This catch holds a 0.63 kg slide-in battery in an exoskeleton's back unit against jolts of 10 g, about 60 N upward, and a thumb frees it by pressing toward the wearer; 300 are needed a year. From the middle of the chassis's rear face, level with the battery's ledge (x across, y up, z rearward), the battery's front face is at z = 28.2, with a notch 2.8 deep on each side at x = 18.7 to 25.3, y = 10.7 to 16.8, reached through slots in a deck at z = 26.2 to 28; a connector fills x = ±14 above y = 3, and the thumb's side is a cover face at z = 46, free from y = -19 to -2. A fixed 4.2 mm post at y = -10 ends at z = 18.1, inside a spring of 8.6 mm bore that gives 3.6 N at 22.7 mm length.

One sintered PA12 piece combines thumb pad, two arms, teeth and guide, a shape that would need a costly mould for 300 a year.

The arms pass the connector at x = 19 to 25 and carry a 6 mm wide tooth each. The teeth reach z = 30.7, 2.5 mm into the battery. Their upper sides slope, so a battery coming down pushes them aside; their lower sides are square and hold it. At 60 N the roots see 60 / (2 x 6 x 5) = 1 MPa in shear.

The spring holds the 3.5 mm thick arms against the deck's underside, which is the rest stop. A 7.8 mm boss inside the spring slides on the post in a 4.6 mm bore. The bore's floor meets the post after 3.5 mm, when the teeth are 1 mm clear of the battery.

The pad is 34 x 13.5 mm and stands 0.5 mm proud, so a thumb finds it.

CAD program (build123d, mm):

```python
"""Battery catch."""

import math
from build123d import *

WALL = 1.8
SHEET = 1.9
DECK, MOUND = 28, 46
CATCH_AT, CATCH_X, CATCH_Y, CATCH_PUSH, CATCH_TOOTH = -10, 17, (-17, -3.5), 3.5, (19, 25, 11, 16)
CATCH_POST = 20
POST_D = 4.2
BATTERY_Z = (28.2, 76.2)


def tan(angle):
    return math.tan(math.radians(angle))


def symmetric(half):
    """The whole outline from its right half, which runs from the bottom up."""
    return [*half, *[(-x, *rest) for x, *rest in reversed(half)]]


def outline(points, inset=0):
    """The face inside corners (x, y) or (x, y, radius), moved inward by inset."""
    spots = [Vector(*p[:2]) for p in points]
    sense = math.copysign(1, sum(a.cross(b).Z for a, b in zip(spots, spots[1:] + spots[:1])))
    corners = []
    for k, point in enumerate(points):
        come, go = (spots[k] - spots[k - 1]).normalized(), (spots[(k + 1) % len(spots)] - spots[k]).normalized()
        turn = math.atan2(come.cross(go).Z, come.dot(go))
        left = Vector(0, 0, 1).cross(come + go).normalized()
        tip = spots[k] + left * (sense * inset / math.cos(turn / 2))
        radius = max(point[2] - inset * sense * math.copysign(1, turn), 0.3) if point[2:] and point[2] else 0
        reach = radius * abs(math.tan(turn / 2))
        corners.append((tip - come * reach, tip + left * math.copysign(radius / math.cos(turn / 2) - radius, turn), tip + go * reach, radius))
    edges = []
    for (start, middle, end, radius), following in zip(corners, corners[1:] + corners[:1]):
        if radius:
            edges.append(Edge.make_three_point_arc(start, middle, end))
        if (following[0] - end).length > 1e-6:
            edges.append(Edge.make_line(end, following[0]))
    return Face(Wire(edges))


def prism(points, z0, z1, inset=0, draft=0, plane=Plane.XY, mode=Mode.ADD):
    """The outline raised from z0 to z1; with draft it narrows toward z1."""
    foot = plane.offset(z0) * outline(points, inset)
    if not draft:
        return add(Solid.extrude(foot, plane.z_dir * (z1 - z0)), mode=mode)
    top = plane.offset(z1) * outline(points, inset + abs(z1 - z0) * tan(draft))
    return add(Solid.make_loft([foot.outer_wire(), top.outer_wire()], ruled=True), mode=mode)


def chamfered(profile):
    """A profile of (radius, z) in which each (radius, z, chamfer) has become two points."""
    points = []
    for k, (r, z, *edge) in enumerate(profile):
        for other in (profile[k - 1], profile[(k + 1) % len(profile)]) if edge else [None]:
            step = edge[0] / math.dist((r, z), other[:2]) if edge else 0
            points.append((r + (other[0] - r) * step, z + (other[1] - z) * step) if edge else (r, z))
    return points


def turned(profile, spots=((0, 0),), plane=Plane.XY, mode=Mode.ADD):
    """The profile revolved about the plane's normal at each spot."""
    body = Solid.revolve(Face(Wire.make_polygon([(r, 0, z) for r, z in chamfered(profile)])), 360, Axis.Z)
    return add([plane.location * Pos(*spot) * body for spot in spots], mode=mode)


def bores(spots, d, z0, z1, lead=(0, 0), plane=Plane.XY):
    """Holes from z0 to z1, with a lead-in at either mouth."""
    way, r = math.copysign(1, z1 - z0), d / 2
    first = [(r + lead[0], z0), (r, z0 + way * lead[0])] if lead[0] else [(r, z0)]
    last = [(r, z1 - way * lead[1]), (r + lead[1], z1)] if lead[1] else [(r, z1)]
    return turned([(0, z0), *first, *last, (0, z1)], spots, plane, Mode.SUBTRACT)


CATCH = symmetric([(4.5, CATCH_Y[0] + 2.5, 2), (7, CATCH_Y[0], 2), (CATCH_X, CATCH_Y[0], 5), (CATCH_X, CATCH_Y[1], 1.5)])
CATCH_BACK = DECK - WALL - 3.5

x0, x1, y0, y1 = CATCH_TOOTH
tip = BATTERY_Z[0] + 2.5
with BuildPart() as catch:
    prism(CATCH, CATCH_BACK, MOUND + 0.5)
    chamfer(catch.edges().group_by(Axis.Z)[-1], 0.5)
    prism(symmetric([(x1, CATCH_AT - 4, 3), (x1, y1), (x0, y1), (x0, CATCH_AT + 6, 2)]), CATCH_BACK, DECK - WALL)  # two arms reach under the battery
    for side in (1, -1):  # the battery rides over each tooth's slope
        prism([(y0, DECK - WALL), (y1, DECK - WALL), (y1, DECK), (y0 + 1, tip), (y0, tip)], side * x0, side * x1, plane=Plane.YZ)
    turned([(0, 8), (3.9, 8, 0.5), (3.9, CATCH_BACK), (0, CATCH_BACK)], [(0, CATCH_AT)])
    bores([(0, CATCH_AT)], POST_D + 0.4, 8, CATCH_POST - SHEET + CATCH_PUSH, (0.5, 0))

result = catch.part
```
